We need the plate that carries a 60 cc flat twin on its rubber mounts, at the tail of a drone. Positions are x, z in mm from the crank axis.

The engine bolts on with four M5 screws on a 70 mm square about the axis, over spacers. Four posts hold the plate at x = ±52, z = 22 and -65, each through a pair of bought bushes for a 14 mm hole, 20 mm across. The throttle servo has its output at (0, -114) and its 40.4 x 20 mm case centred 10 mm to the right. Its four M3 screws stand 49.5 x 10 mm apart. A fuel hose passes at (11, -77) in a grommet for a 12 mm hole.

Thrust is 100 N. The engine with mufflers and propeller weighs 2 kg, about 80 mm behind the plate, and sees 4 g. It's hot, oily and shakes all the time. 150 a year, and please keep it light.

All the forces enter at four bolts and leave at four bushes close by, so a flat plate is enough. I laser-cut it from 4 mm 6061-T6 and anodise it.

Thrust acts on the crank axis, 22 mm below the upper bushes and 65 mm above the lower ones, so it puts 37 N on each upper bush and 13 N on each lower one. The engine's weight at 4 g adds about 6 N m, or some 35 N a bush over their 87 mm spacing. That makes at most 72 N on an upper bush and 48 N on a lower one. The longest way from a bolt to its bush is 34 mm, at the bottom: 48 N there makes 1.6 N m, and on a strip about 20 mm wide that is about 31 MPa. At the top the way is 21 mm, and 72 N makes 1.5 N m. The margin is for the constant shaking.

The outline runs round the bushes, 130 mm wide, and a tongue 67 mm wide reaches down to the servo, 173 mm in all. So engine and servo move together on the rubber, and the vibration doesn't work the throttle. The servo has a window with a notch for its lead and four holes tapped M3. A 72 x 48 mm opening between the engine bolts and a 70 x 18 mm slot below it save weight. The outline's corners have 6 mm radii, the opening's 16 mm.

CAD program (CadQuery, mm):

```python
"""Engine plate. x is the brief's x and y its z, but the origin lies 10 mm above the crank axis."""

import cadquery as cq

CLEAR = {3: 3.4, 4: 4.5, 5: 5.5, 6: 6.6}  # clearance holes
THROTTLE_LINK = 52
ENGINE_Z = -10
ENGINE_SQUARE = 70
THROTTLE_Z = -72
PLATE_T = 4
DAMPER_HOLE = 14
POSTS = [(x, z) for x in (52, -52) for z in (12, -75)]
HOSE_HOLE = (11, -87)
HOSE_HOLE_D = 12
SERVO_L = 40.4
SERVO_W = 20
SERVO_HOLES = (49.5, 10)
SERVO_AXIS = 10.1
SERVO_MID = SERVO_AXIS - SERVO_L / 2


def flat(thickness):
    """The underside of a plate that lies evenly about z = 0."""
    return cq.Workplane("XY", origin=(0, 0, -thickness / 2))


def corners(length, width):
    return [(i * length / 2, k * width / 2) for i in (1, -1) for k in (1, -1)]


def servo_window(place):
    """The window and four tapped holes for a servo whose output stands at the origin of that plane."""
    return (
        cq.Workplane(place)
        .moveTo(SERVO_MID, 0)
        .rect(SERVO_L + 0.5, SERVO_W + 0.5)
        .extrude(PLATE_T)
        .pushPoints([(SERVO_MID + x, y) for x, y in corners(*SERVO_HOLES)])
        .circle(1.5)
        .extrude(PLATE_T)
        .moveTo(SERVO_AXIS, 0)
        .rect(4, 4)  # the lead passes here
        .extrude(PLATE_T)
    )


ENGINE_BOLTS = [(x, ENGINE_Z + z) for x, z in corners(ENGINE_SQUARE, ENGINE_SQUARE)]
THROTTLE_SERVO = cq.Plane(
    origin=(0, THROTTLE_Z - THROTTLE_LINK, -PLATE_T / 2), xDir=(-1, 0, 0), normal=(0, 0, 1)
)

outline = [(45, 34), (65, 20), (65, -83), (40, -104), (43, -139), (-24, -139), (-24, -104), (-65, -83), (-65, 20), (-45, 34)]
plate = flat(PLATE_T).polyline(outline).close().extrude(PLATE_T).edges("|Z").fillet(6)

engine_window = (
    flat(PLATE_T).moveTo(0, ENGINE_Z).rect(72, 48).extrude(PLATE_T).edges("|Z").fillet(16)
)
slot = flat(PLATE_T).moveTo(0, -66).slot2D(70, 18).extrude(PLATE_T)
plate = plate.cut(engine_window).cut(slot)

for points, diameter in ((ENGINE_BOLTS, CLEAR[5]), (POSTS, DAMPER_HOLE), ([HOSE_HOLE], HOSE_HOLE_D)):
    plate = plate.cut(flat(PLATE_T).pushPoints(points).circle(diameter / 2).extrude(PLATE_T))

result = plate.cut(servo_window(THROTTLE_SERVO))
```
